This part ties the motor at a wearer's left hip to a plate across the back, in a worn hip robot. Datum: the hip axis at the body's midplane; x back, y right, z up, in mm, so the part lies at negative y.

- Motor bracket: bears on the outside at y = -194, with four M5 screws at x = 59 and 74, z = -5 and 31.
- Back plate: bears at x = 157, with four M5 screws at y = -44 and -74, z = -11 and 37.
- Hip pad, 76 across: lies against y = -181 on the wearer's side, centred at x = 4, z = -9. The motor's rear cover, at y = -187.5, may take its push. The motor's plugs, which point forward and up from 31 off the hip axis, must stay free.
- A spine post reaches y = -18, and the part must be able to shift 10 toward it.
- An 8 mm cable loom is held outside the rear corner, near z = -14.
- Load: 18 N m about the hip axis, reversing in each stride.
- Dry, indoors. Ten a year, without tooling.

The arm has to turn a corner and carry torsion. An open channel 78 mm high and 13 mm deep with 3 mm walls would see 3 x 18,000 / (104 x 9) = 58 MPa, too much for nylon. Closed, it sees 18,000 / (2 x 75 x 10 x 3) = 4 MPa in shear. So I make it a twin box with a middle rib, sintered from PA12, which needs no mould for ten pieces.

The inner curve has a larger radius than the outer one, which deepens the arm from 13 mm at its back end and 15 mm at the motor to 33 mm at the bend. Six 11 mm holes let the powder out of the cells. Bosses of 13 mm run from wall to wall round the eight threaded inserts.

The pad sits on a 3 mm dish with seven openings. Six ribs behind it reach the motor's cover, so the hip's push goes there and doesn't bend the dish. The cable eye has a 3.5 mm mouth, through which the wires are laid in singly.

CAD program (FreeCAD, mm):

```python
"""Left pelvis shell. The right one is built at positive y, then mirrored to the left, at negative y."""

import FreeCAD as App
import Part
from FreeCAD import Vector
from math import cos, radians, sin, sqrt

OUT_Y = 226  # middle of the body to each output face
CASE_L = 38.5
BACK_Z = 32
ARM_Z, ARM_H, ARM_T, ARM_FROM, ARM_R, ARM_END, ARM_EDGE = 13, 78, 13, 51, 76, 29, 4
ARM_Y = OUT_Y - BACK_Z  # its outer face, under the mount
BACK_X, ARM_INNER_R = 157, 112  # the arm deepens through its curve
ARM_WALL, ARM_RIB, ARM_BOSS, POWDER_HOLE = 3, 3, 13, 11  # a twin box section, stiff against the hip's torque
DISH_T, DISH_VENTS, DISH_VENT_D, DISH_VENT_PCD, DISH_RIB = 3, 6, 17, 48, (26, 3)  # it carries the hip pad, rests on the motor's rear cover and leaves the plugs free
EYE_AT, EYE_Z, EYE_D, EYE_W, EYE_WALL, EYE_MOUTH = 50, -14, 12, 8, 3.5, 3.5  # cable eye on the arm's curve; the wires are laid in through its mouth
MOUNT_COLUMNS = (59, 74)
MOUNT_PITCH = 12
MOUNT_BOLTS = [(x, ARM_Z + z * MOUNT_PITCH) for x in MOUNT_COLUMNS for z in (-1.5, 1.5)]
PLATE_BOLTS = [(y, ARM_Z + z) for y in (44, 74) for z in (-24, 24)]
HIP_PAD_D = 76
HIP_PAD_AT = (4, -9)
X, Y, Z = Vector(1, 0, 0), Vector(0, 1, 0), Vector(0, 0, 1)


def polar(radius, angle):
    return radius * cos(radians(angle)), radius * sin(radians(angle))


def circle_of(diameter, count, first=0):
    return [polar(diameter / 2, first + 360 * k / count) for k in range(count)]


ARM_IN = ARM_Y - ARM_T
ARM_CENTRE = (BACK_X - ARM_R, ARM_Y - ARM_R)
ARM_SPAN = (ARM_Z - ARM_H / 2, ARM_Z + ARM_H / 2)
ARM_INNER = (BACK_X - ARM_T - ARM_INNER_R, ARM_IN - ARM_INNER_R)
CELL_H = (ARM_H - 2 * ARM_WALL - ARM_RIB) / 2
ARM_CELLS = [ARM_Z + k * (CELL_H + ARM_RIB) / 2 for k in (-1, 1)]
POWDER_ANGLES = (25, 62)
EYE = App.Placement(Vector(*ARM_CENTRE, 0), App.Rotation(Z, EYE_AT)) * App.Placement(Vector(ARM_R + EYE_D / 2, 0, EYE_Z), App.Rotation())


def arm_plan(wall):
    """A crescent between the arm's outer and inner curve, that far inside its faces."""
    x, y = ARM_FROM + wall, ARM_END + wall
    outer_r, inner_r = ARM_R - wall, ARM_INNER_R + wall
    outer_end = Vector(x, ARM_Y - wall, 0)
    outer_top = Vector(ARM_CENTRE[0], ARM_Y - wall, 0)
    outer_mid = Vector(*ARM_CENTRE, 0) + Vector(*polar(outer_r, 45), 0)
    outer_side = Vector(BACK_X - wall, ARM_CENTRE[1], 0)
    outer_foot = Vector(BACK_X - wall, y, 0)
    inner_foot = Vector(BACK_X - ARM_T + wall, y, 0)
    inner_side = Vector(BACK_X - ARM_T + wall, ARM_INNER[1], 0)
    inner_mid = Vector(*ARM_INNER, 0) + Vector(*polar(inner_r, 45), 0)
    inner_end = Vector(x, ARM_INNER[1] + sqrt(inner_r ** 2 - (x - ARM_INNER[0]) ** 2), 0)
    curves = [
        Part.LineSegment(outer_end, outer_top),
        Part.Arc(outer_top, outer_mid, outer_side),
        Part.LineSegment(outer_side, outer_foot),
        Part.LineSegment(outer_foot, inner_foot),
        Part.LineSegment(inner_foot, inner_side),
        Part.Arc(inner_side, inner_mid, inner_end),
        Part.LineSegment(inner_end, outer_end),
    ]
    return Part.Face(Part.Wire([c.toShape() for c in curves]))


def make_right_pelvis_shell():
    inserts = [(Vector(x, ARM_Y, z), Y) for x, z in MOUNT_BOLTS] + [(Vector(BACK_X, y, z), X) for y, z in PLATE_BOLTS]

    bosses = [Part.makeCylinder(ARM_BOSS / 2, 2 * ARM_T, point, -way) for point, way in inserts]  # bosses from wall to wall
    cells = []
    for z in ARM_CELLS:
        cell = arm_plan(ARM_WALL).translated(Vector(0, 0, z - CELL_H / 2)).extrude(Z * CELL_H)
        cells.append(cell.cut(bosses))

    arm = arm_plan(0).translated(Vector(0, 0, ARM_SPAN[0])).extrude(Z * ARM_H)
    arm = arm.makeFillet(ARM_EDGE, [e for e in arm.Edges if e.BoundBox.ZLength < 0.1 and e.CenterOfMass.x > ARM_FROM + 1 and e.CenterOfMass.y > ARM_END + 1])

    hip = Vector(HIP_PAD_AT[0], ARM_IN, HIP_PAD_AT[1])
    web = [
        Vector(HIP_PAD_AT[0], ARM_IN, HIP_PAD_AT[1] - HIP_PAD_D / 2 + 1),
        Vector(ARM_FROM + 2, ARM_IN, ARM_SPAN[0] + ARM_EDGE),
        Vector(ARM_FROM + 2, ARM_IN, ARM_SPAN[1] - 3 * ARM_EDGE),
        Vector(HIP_PAD_AT[0], ARM_IN, HIP_PAD_AT[1] + HIP_PAD_D / 2 - 1),
    ]
    dish = Part.makeCylinder(HIP_PAD_D / 2, DISH_T, hip, Y)
    dish = dish.fuse(Part.Face(Part.makePolygon(web + web[:1])).extrude(Y * DISH_T)).removeSplitter()
    dish = dish.cut([Part.makeCylinder(DISH_VENT_D / 2, DISH_T + 2, hip + Vector(x, -1, z), Y) for x, z in [(0, 0), *circle_of(DISH_VENT_PCD, DISH_VENTS)]])

    rib_from = DISH_T / 2
    rib_l = OUT_Y - CASE_L - ARM_IN - rib_from
    ribs = []  # ribs pass the hip's push on to the actuator
    for k in range(DISH_VENTS):
        rib = Part.makeBox(DISH_RIB[0], rib_l, DISH_RIB[1], Vector(DISH_VENT_PCD / 2 - 1 - DISH_RIB[0] / 2, rib_from, -DISH_RIB[1] / 2))
        rib.rotate(Vector(0, 0, 0), -Y, (k + 0.5) * 360 / DISH_VENTS)
        rib.translate(hip)
        ribs.append(rib)

    eye_start = Vector(0, -EYE_W / 2, 0)
    eye = Part.makeCylinder(EYE_D / 2 + EYE_WALL, EYE_W, eye_start, Y)
    eye = eye.cut(Part.makeCylinder(EYE_D / 2 - 0.2, EYE_W + 2, eye_start - Y, Y))
    eye = eye.cut(Part.makeBox(EYE_D, EYE_W + 2, EYE_MOUTH, Vector(0, -EYE_W / 2 - 1, -EYE_MOUTH / 2)))
    eye.rotate(Vector(0, 0, 0), -Y, 60)
    eye = eye.transformed(EYE.toMatrix())

    shell = arm.fuse(dish)
    shell = shell.multiFuse(ribs)
    shell = shell.fuse(eye)
    shell = shell.cut(cells)

    powder_l = 2 * ARM_WALL + 2
    powder_holes = []  # the powder leaves each cell
    for z in ARM_CELLS:
        for angle in POWDER_ANGLES:
            start = Vector(*ARM_INNER, z) + Vector(*polar(ARM_INNER_R - powder_l / 2, angle), 0)
            powder_holes.append(Part.makeCylinder(POWDER_HOLE / 2, powder_l, start, Vector(*polar(1, angle), 0)))
        start = Vector(BACK_X - ARM_T - powder_l / 2, (PLATE_BOLTS[0][0] + PLATE_BOLTS[-1][0]) / 2, (z + ARM_Z) / 2)
        powder_holes.append(Part.makeCylinder(POWDER_HOLE / 2, powder_l, start, X))
    shell = shell.cut(powder_holes)
    return shell.cut([Part.makeCylinder(3, 10, point, -way) for point, way in inserts])


part = make_right_pelvis_shell()

result = part.mirror(Vector(0, 0, 0), Y)
Part.show(result)
```
